Each road wheel spring of a tracked carrier pushes up under a steel channel that sticks out from the hull's 3 mm side sheet. Left alone, the channel would bend the sheet. Design a stiffener for that joint.

Take the hull's outer face and the top of the channel's 5 mm back as zero. The channel lies flat, open upward, 70 mm long outward, with 50 mm between its flanges. The force of the spring and of the bump buffer inside it, 2.9 kN at worst, acts upward 43 mm out. An M8 nut, 13 mm across flats, sits there on the channel's back and needs a socket over it. The track's inner edge runs 32 mm out, passing 101 to 131 mm up. A row of screw fittings on the hull begins 131.5 mm up; on each side of the carrier, one of them stands straight above the middle of a channel.

Expect mud and stones. Eight per carrier, 160 a year; everything here is welded and painted.

The force makes a moment of 2.9 kN x 43 mm = 125 N m on the side sheet. The channel alone is 30 mm deep, so it would pull and push on the sheet with about 4 kN. A rib standing on the channel's back and running up the hull spreads the same moment over 130 mm, which brings the force down to about 1 kN.

So the part is a flat web, square to the hull, welded along the hull and the channel. It is laser-cut from 3 mm S355, matching the sheet that it joins.

It is 125 mm high and ends 6.5 mm under the row of screw fittings, which leaves room for the weld round the web's end where a fitting stands straight above it. At 131 mm, only 0.5 mm would be left there, and the force on the sheet would still be about 0.9 kN. At the foot it is 26 mm wide, which leaves about 9 mm to the nut for the socket's wall. It tapers to 10 mm at the top, where the moment has mostly gone into the sheet. The taper also keeps the web well clear of the track, by about 19 mm at the height where the track's run begins.

CAD program (OpenSCAD, mm):

```openscad
/* Spring rib, drawn where it stands on the carrier: x outward from the carrier's middle, y up from the ground.
The hull's outer face lies at x = 278, and the top of the channel's back at y = 309. */

$fn = 96;

CARCASS = 16;
TREAD = 14;
TRACK_T = CARCASS + TREAD;
HULL_X = 278;
WHEEL_R = 70;
WHEEL_Z = TRACK_T + WHEEL_R;
ARM_Z = 105;
SEAT_Z = -5;
SEAT_FLANGE = [48, 4];
SPRING_L = 100;
PIN_Z = WHEEL_Z + ARM_Z;
BRACKET_Z = PIN_Z + SEAT_Z + SEAT_FLANGE[1] + SPRING_L;
BRACKET = [60, 30, 5, 70];  // channel: width, height, wall, length
WEB_T = 3;
RIB_X = 304;
RIB_TOP = 434;  // 6.5 below the screw fittings, for the weld round the web's end
outline = [
    [HULL_X, BRACKET_Z + BRACKET[2]],
    [RIB_X, BRACKET_Z + BRACKET[2]],
    [HULL_X + 10, RIB_TOP],
    [HULL_X, RIB_TOP]
];

module plate() {
    linear_extrude(height = WEB_T)
        polygon(outline);
}

plate();
```
